A camera plate on a robot carries a frame on its far side, to which crews tie or screw small accessories behind the camera. The plate slides sideways out of a clamp, and the frame travels across that clamp with it.

Measured from the tool axis backward, and from the wrist centre upward along it:

- The plate's side face has two M5 threads, at 22 and 40 mm back, 222 mm up. The plate spans 214 to 232 mm up and ends 75 mm back.
- The clamp reaches 38 mm back and 213.5 mm up. A cable guide reaches 62 mm back at 179 mm up. The frame must pass over both.
- The camera's underside is 244 mm up, and the camera overhangs the frame. So does the plate's seat for it, whose underside is 232 mm up and which reaches 66 mm back.
- Accessories weigh up to 1 kg, as far as 173 mm back, at up to 3 g.
- It must be light; 100 a year.

Sliding across the clamp shapes the frame. Over the clamp its lower edge runs 215 mm up, 1.5 mm clear. Only beyond 40 mm back does it drop, first to 197 and then to 178 mm, where there is room for accessories. Under the camera and its seat it stays at 230 mm or lower, 2 mm clear of the seat.

It is laser cut from 8 mm 6061 aluminium and anodised. A flat plate needs no tool, and 8 mm gives accessories enough thread.

The weakest place is the 15 mm high neck at the second screw. 30 N at 173 mm makes 4 N m there. With the screw's hole taken off, that is 14 MPa up or down and about 40 MPa sideways, so the neck can be this slim.

Behind it the frame has two slots, 40 × 12 and 26 × 11 mm, and an 11 mm eye, for straps and ties. They also save weight. Two M5 threads take accessories that are screwed on. All outer corners have 4 mm radii.

The model, in FreeCAD:

```python
"""Far frame, drawn flat from the tool axis and the wrist centre: back is -X, up is Y, and the face at Z = 8 lies against the plate."""

import FreeCAD as App
import Part
from FreeCAD import Vector

CLEAR = {3: 3.4, 4: 4.5, 5: 5.5, 6: 6.6, 8: 9, 10: 11, 16: 17.5}
CLAMP_END = 214
RIG_T = 8
SIDE_FRAME = [(-11, 212), (-79, 185), (-164, 178), (-184, 199), (-182, 215), (-156, 237), (-138, 217), (-99, 219), (-60, 230), (-12, 230)]
FAR_FRAME = [(-11, CLAMP_END + 1), (-43, CLAMP_END + 1), (-48, 197), *SIDE_FRAME[1:]]  # it passes over the clamp when the plate is drawn out
FRAME_SLOTS, FRAME_EYE, FRAME_BOLTS = [((-127, 201), 40, 12), ((-82, 202), 26, 11)], (-159, 197), [(-22, 222), (-40, 222)]
STRAP_ENDS, STAY_ENDS = [(-57, 210), (-115, 264)], [(-173, 210), (-145, 263)]


def outline(points, r):
    """A polygon plate with its corners rounded to r."""
    corners = [Vector(x, y, 0) for x, y in points]
    wire = Part.makePolygon(corners + corners[:1])
    plate = Part.Face(wire).extrude(Vector(0, 0, RIG_T))
    uprights = [e for e in plate.Edges if e.BoundBox.ZLength > RIG_T / 2]
    return plate.makeFillet(r, uprights)


def slot(a, b, width):
    a, b = Vector(*a, 0), Vector(*b, 0)
    along = (b - a).normalize() * (width / 2)
    side = Vector(-along.y, along.x, 0)
    wire = Part.Wire([
        Part.LineSegment(a - side, b - side).toShape(),
        Part.Arc(b - side, b + along, b + side).toShape(),
        Part.LineSegment(b + side, a + side).toShape(),
        Part.Arc(a + side, a - along, a - side).toShape(),
    ])
    return Part.Face(wire).extrude(Vector(0, 0, RIG_T))


def drilled(spots, d):
    return [Part.makeCylinder(d / 2, RIG_T, Vector(x, y, 0)) for x, y in spots]


def rig_frame(points):
    cuts = []
    for (x, z), length, width in FRAME_SLOTS:
        cuts.append(slot((x - (length - width) / 2, z), (x + (length - width) / 2, z), width))
    cuts += drilled([FRAME_EYE], 11)
    cuts += drilled(FRAME_BOLTS, CLEAR[5])
    cuts += drilled([STRAP_ENDS[0], STAY_ENDS[0]], 5)
    return outline(points, 4).cut(cuts)


frame = rig_frame(FAR_FRAME)

result = frame
Part.show(result)
```
